- Top of a child's fan block. It carries the motor and the two wire sockets that feed it.
- Datum: middle of the block at the seam, z up, front -y.
- Base: 46.5 mm square, walls 1.5, inside floor at z = -9.5. Its side walls have windows 5.1 wide at y = 0, from z = -5.55 to -7.95.
- Motor: 24.4 across, 14.8 long with tabs, 22 g, axis at y = 9. Boss 6 x 1.2; two M2 threads at x = ±8.5, 3 deep at most. Its shaft stands 8 above the mounting face and must end at z = 21.5. Screws are M2 x 4.
- A coupling turns above z = 16, and a propeller of 90 mm above z = 23.
- Sockets at (±5, -18.6): bodies 5 square, 15.5 long with tags, rims 6 square; their barbs suit a 3 mm panel. Stiff 0.6 mm wires enter from above and must bend away under the propeller.
- Stall torque 2.6 N mm; lifting pull 12 N. 5,000 a year.

The shaft's height settles the layout: the motor's face lies at z = 13.5, and a 1.5 mm roof puts the cap's top at z = 15, 1 mm below the coupling.

The motor hangs under that roof. A 6.2 mm hole centres its boss, and two M2 x 4 screws through 2.3 mm holes enter it by 2.5 mm, within the 3 mm allowed.

Sockets set in the roof would leave only 8 mm below the propeller for stiff wires. A recess 30 mm wide, open at the front, lowers them to z = 8 and leaves 15 mm. Its floor is thickened to 3 mm around two 5.2 mm square holes, so that the sockets' barbs catch. The sockets' tags still end 2.5 mm above the base's floor.

The cap is moulded in ABS, with the recess formed by the cavity side. Two hooks snap into the base's windows, and four ribs centre the cap in the base.

CAD program (CadQuery, mm):

```python
"""Motor cap. Heights here count from the tips of the base's pegs, so the seam, the brief's z = 0, lies at z = 17."""

import math
import cadquery as cq

WALL = 1.5
DRAFT = 1
RIB_DRAFT = 0.5
PLAY = 0.1
BOARD_T = 1.6
LONG = 46.5
LARGE_SIZE = (LONG, LONG)
BLOCK_R, EDGE_R = 2, 0.8
SEAM = 17
BOARD_Z = 14.4  # underside of a block's board
BOARD_TOP = BOARD_Z + BOARD_T
RIB_T, RIB_OUT, RIB_X = 1.2, 1.8, 12  # ribs that hold the board, clear of its solder joints
HOOK_W, HOOK_T, HOOK_GAP = 4.5, 1, 0.25
HOOK_DROP, BARB, BARB_H = 5.8, 0.65, 1.8  # from the seam to the catch; the barb's reach and height
MOTOR_TOP, MOTOR_Y = 32, 9
MOTOR_FACE = MOTOR_TOP - WALL
MOTOR_BOSS = 6
MOTOR_SCREWS = (-8.5, 8.5)
MOTOR_SCREW_HOLE = 2.3
RECESS_W, RECESS_BACK, RECESS_Z, RECESS_FLOOR = 30, -15, 25, 3
SOCKET = 5
SOCKETS = [(-5, -18.6), (5, -18.6)]


def pad(size, start, end, radius=0, taper=0, at=((0, 0),)):
    """Rectangles at height start, extruded to height end, narrowing by taper."""
    way = 1 if end > start else -1
    plane = cq.Plane(origin=(0, 0, start), xDir=(1, 0, 0), normal=(0, 0, way))
    outline = cq.Sketch().push([(x, way * y) for x, y in at]).rect(*size).reset()
    if radius:
        outline = outline.vertices().fillet(radius).reset()
    return cq.Workplane(plane).placeSketch(outline).extrude(abs(end - start), taper=taper)


def inset(size, by):
    return size[0] - 2 * by, size[1] - 2 * by


def corners(x, y):
    return [(i * x, j * y) for i in (-1, 1) for j in (-1, 1)]


def room(size, seam, end, radius=BLOCK_R):
    """The hollow of a shell, from its open side at the seam."""
    return pad(inset(size, WALL), seam, end, max(radius - WALL, 0.8), DRAFT)


def hook(height):
    """A snap hook. The seam is z = 0 and the wall's inside x = 0; it hangs from a ceiling at this height."""
    face, back = -HOOK_GAP, -HOOK_GAP - HOOK_T
    catch, tip, lean = -HOOK_DROP, -HOOK_DROP - BARB_H, math.tan(math.radians(RIB_DRAFT))
    return (
        cq.Workplane("XZ")
        .polyline([(back, tip), (face, tip), (face + BARB, catch - 0.4), (face + BARB, catch), (face, catch), (face, 0), (WALL / 2, 0),
                   (WALL / 2, height), (back - lean * (height - tip), height)])
        .close()
        .extrude(HOOK_W, both=True)
        .intersect(pad((4 * WALL, HOOK_W), height, tip, taper=RIB_DRAFT))
    )


def board_ribs(size, out):
    """The middles of the four ribs, on the front and back walls, that hold a board."""
    return corners(RIB_X, size[1] / 2 - WALL - out)


def cap(size, top):
    """A cap with its two hooks, and four ribs that centre it in the base and hold the board down."""
    latch = hook(top - WALL - SEAM).translate((size[0] / 2 - WALL, 0, SEAM))
    return (
        pad(size, SEAM, top, BLOCK_R, DRAFT)
        .faces(">Z").edges().fillet(EDGE_R)
        .cut(room(size, SEAM, top - WALL))
        .union(pad((RIB_T, RIB_OUT + 1), top - WALL, SEAM, taper=RIB_DRAFT, at=board_ribs(size, (RIB_OUT - 1) / 2)))
        .union(pad((RIB_T - 0.3, RIB_OUT - 0.3), SEAM, BOARD_TOP + PLAY, at=board_ribs(size, RIB_OUT / 2)))
        .union(latch)
        .union(latch.rotate((0, 0, 0), (0, 0, 1), 180))
    )


def motor_recess(grow, floor):
    """The recess for the sockets in the motor cap's front edge, grown by a wall."""
    depth = LONG / 2
    return pad((RECESS_W + 2 * grow, depth + 2 * grow), MOTOR_TOP, floor, 1 + grow, 2 * DRAFT, [(0, RECESS_BACK - depth / 2)])


motor_face = cq.Workplane("XY", origin=(0, 0, MOTOR_FACE))

result = (
    cap(LARGE_SIZE, MOTOR_TOP)
    .union(motor_recess(WALL, RECESS_Z - WALL).intersect(room(inset(LARGE_SIZE, -WALL / 2), SEAM, MOTOR_FACE)))
    .union(pad((2 * SOCKETS[1][0] + SOCKET + 2 * WALL, SOCKET + 2 * WALL), RECESS_Z - WALL, RECESS_Z - RECESS_FLOOR, at=[(0, SOCKETS[0][1])]))
    .cut(motor_recess(0, RECESS_Z))
    .cut(pad((SOCKET + 2 * PLAY, SOCKET + 2 * PLAY), RECESS_Z, RECESS_Z - RECESS_FLOOR, at=SOCKETS))
    .cut(motor_face.center(0, MOTOR_Y).circle(MOTOR_BOSS / 2 + PLAY).extrude(WALL))
    .cut(motor_face.pushPoints([(x, MOTOR_Y) for x in MOTOR_SCREWS]).circle(MOTOR_SCREW_HOLE / 2).extrude(WALL))
)
```
